Fitters reach the cables in a robot's elbow through an egg-shaped opening. This cover closes it.

Datum: the centre of the rim's larger circle.

- Rim outline: circles of 70 and 53 mm radius, 41 mm apart along x, joined by tangents. The flat rim is 16 mm wide.
- M4 threads, 11.5 mm deep, at (-43.8, ±43.8), (52.6, ±43.5) and (86, 0) mm.
- A foam seal covers the rim, with a 7.9 mm hole round each thread. It must be held at a 0.8 mm gap and pushes back with about 600 N in all.
- No screw head may stand out, and outer edges are to be well rounded, since people work beside the arm.
- Light knocks only; foam dust, IP65.
- 40 a year.

The seal wants a broad flange, and the shell above it should be thin. That makes a hollow which is wider behind the flange than at its mouth. A mould would need a collapsing core for this; printed PA12 powder takes the undercut as it is, and forty a year would not repay a mould anyway.

Wall and flange are 3 mm. The outline stays 1 mm inside the rim, so small casting errors don't leave an overhang. The cover is 15 mm high with an 11.5 mm edge radius.

Each screw sits in a well on a 5 mm seat, so its 4 mm head is sunk by about 2 mm even where the edge rounds off. Under each well a boss of 7.5 mm stands 0.8 mm proud and bears on the metal rim. It fixes the seal's gap, as long as the screw doesn't crush the plastic. The head bears on only 23 mm², and an M4 screw at its usual 3 N m would press on that with about 3.8 kN, or 165 MPa, where printed PA12 yields at about 45 MPa. So these screws are tightened to 0.5 N m, which gives about 625 N each, or 28 MPa. Five screws share the 600 N at about 120 N each. The cover is painted after printing.

The model, in build123d:

```python
"""Elbow cover. z = 0 is the flange's underside, 0.8 mm above the rim; z points outward, away from the elbow."""

import math
from typing import NamedTuple
from build123d import *

PITCH = {3: 0.5, 4: 0.7, 5: 0.8, 6: 1, 8: 1.25, 10: 1.5, 12: 1.75, 16: 2}
CLEAR = {3: 3.4, 4: 4.5, 5: 5.5, 6: 6.6, 8: 9, 10: 11, 12: 13.5, 16: 17.5}
HEAD = {3: 5.5, 4: 7, 5: 8.5, 6: 10, 8: 13, 10: 16, 12: 18, 16: 24}  # ISO 4762
PILOT_PITCHES, DRILL_POINT, JIG_POINT = 2.5, 140, 118  # a blind tap hole runs on past its thread
LEAD_IN = 0.5
DRAFT = 2
GASKET = 0.8
LIMITER = {3: 5.4, 4: 7.5, 5: 8.5}
ELBOW_RIM_SIZE = (70, 53, 41)
DRUM_RIM = 16
ELBOW_COVER_H = 15
COVER_WALL = 2.5
COVER_SEAT = 5


class Holes(NamedTuple):
    """Equal holes into the face `on`. kind: through, blind, tap, tap through, ream, blind ream or ream through. sink: a counterbore's diameter and depth."""
    on: Plane
    at: list
    d: float
    depth: float
    kind: str = "through"
    sink: tuple = None
    fine: float = None  # a fine thread's pitch

    pitch = property(lambda h: h.fine or PITCH[h.d])


class Bore(NamedTuple):
    """A stepped bore into the face `on`: each step's diameter and depth, with a lead-in at its mouth."""
    on: Plane
    steps: list


class Slot(NamedTuple):
    """A milled slot with round ends into the face `on`, between the centres a and b."""
    on: Plane
    a: tuple
    b: tuple
    wide: float
    depth: float


def polar(r, degrees):
    return r * math.cos(math.radians(degrees)), r * math.sin(math.radians(degrees))


def lean(height, degrees=DRAFT):
    return abs(height) * math.tan(math.radians(degrees))


def level(z, up=1):
    return Plane((0, 0, z), x_dir=(1, 0, 0), z_dir=(0, 0, up))


def turned(corners, on=Plane.XY):
    """The solid of revolution of (r, z) corners about the normal of `on`."""
    with BuildPart() as part:
        with BuildSketch(Plane.XZ):
            Polygon(*corners, align=None)
        revolve(axis=Axis.Z)
    return on.location * part.solid()


def ring(bore, d, z0, z1, on=Plane.XY):
    return turned([(bore / 2, z0), (d / 2, z0), (d / 2, z1), (bore / 2, z1)], on)


def hole_shape(holes):
    r, depth = holes.d / 2, holes.depth
    side = [(holes.sink[0] / 2, 0), (holes.sink[0] / 2, -holes.sink[1]), (r, -holes.sink[1])] if holes.sink else [(r, 0)]
    side.append((r, -depth))
    if holes.kind == "tap":
        r, pilot = (holes.d - holes.pitch) / 2, depth + PILOT_PITCHES * holes.pitch
        side += [(r, -depth), (r, -pilot)]
        depth = pilot
    point = 0 if "through" in holes.kind else r / lean(1, (JIG_POINT if "blind" in holes.kind else DRILL_POINT) / 2)
    return turned([(0, 0), *side, (0, -depth - point)])


def bore_shape(bore):
    side, top = [], 0
    for d, depth in bore.steps:
        side += [(d / 2 + LEAD_IN, -top), (d / 2, -top - LEAD_IN), (d / 2, -depth)]
        top = depth
    return turned([(0, 0), *side, (0, -top)], bore.on)


def slot_outline(slot):
    middle = (Vector(slot.a) + Vector(slot.b)) / 2
    with BuildSketch(slot.on) as outline:
        SlotCenterPoint(middle, slot.b, slot.wide)
    return outline.sketch.face()


def slot_shape(slot):
    return Solid.extrude(slot_outline(slot), slot.on.z_dir * -slot.depth)


def machine(*features):
    """Cuts bores, slots and holes from the part that is being built."""
    for feature in features:
        if isinstance(feature, Bore):
            add(bore_shape(feature), mode=Mode.SUBTRACT)
        elif isinstance(feature, Slot):
            add(slot_shape(feature), mode=Mode.SUBTRACT)
        else:
            shape = hole_shape(feature)
            add([feature.on.location * Pos(*spot) * shape for spot in feature.at], mode=Mode.SUBTRACT)


def egg(r, r_end, reach, inset=0, turn=0):
    """Two circles, `reach` apart along x, and their tangents."""
    r, r_end = r - inset, r_end - inset
    touch = math.degrees(math.acos((r - r_end) / reach))
    (x0, y0), (x1, y1) = polar(r, touch), polar(r_end, touch)
    with BuildSketch() as outline:
        with BuildLine():
            ThreePointArc((x0, y0), (-r, 0), (x0, -y0))
            Line((x0, -y0), (reach + x1, -y1))
            ThreePointArc((reach + x1, -y1), (reach + r_end, 0), (reach + x1, y1))
            Line((reach + x1, y1), (x0, y0))
        make_face()
    return outline.face().rotate(Axis.Z, turn)


def round_egg(size, inset, turn, spots):
    """Points on an egg's outline; each of `spots` is the circle (0 or 1) and a direction."""
    r, r_end, reach = size
    return [tuple((Vector(reach * end, 0) + Vector(*polar((r_end if end else r) - inset, way))).rotate(Axis.Z, turn))[:2] for end, way in spots]


def limiters(spots, screw):
    return [ring(0, LIMITER[screw], -GASKET, 0, Pos(*spot) * Plane.XY) for spot in spots]


ELBOW_COVER_HOLES = round_egg(ELBOW_RIM_SIZE, DRUM_RIM / 2, 0, [(0, 135), (0, -135), (1, 75), (1, -75), (1, 0)])
size = ELBOW_RIM_SIZE
turn = 0
rim = DRUM_RIM
height = ELBOW_COVER_H
spots = ELBOW_COVER_HOLES
screw = 4

wall, well = COVER_WALL + 0.5, HEAD[screw] + 1.5
with BuildPart() as hollow:
    extrude(egg(*size, 1 + wall, turn), height - wall)
    fillet(hollow.faces().sort_by(Axis.Z)[-1].edges(), height - wall - 3.5)
    with BuildSketch():
        add(egg(*size, 0, turn))
        add(egg(*size, rim, turn), mode=Mode.SUBTRACT)
    extrude(amount=wall, mode=Mode.SUBTRACT)
    with Locations(*spots):
        Cylinder(well / 2 + wall, 2 * height, mode=Mode.SUBTRACT)
with BuildPart() as cover:
    extrude(egg(*size, 1, turn), height)
    fillet(cover.faces().sort_by(Axis.Z)[-1].edges(), height - 3.5)
    add(hollow.part, mode=Mode.SUBTRACT)
    add(limiters(spots, screw))
    machine(Holes(level(height), spots, CLEAR[screw], height + GASKET, sink=(well, height - COVER_SEAT)))

result = cover.part
```
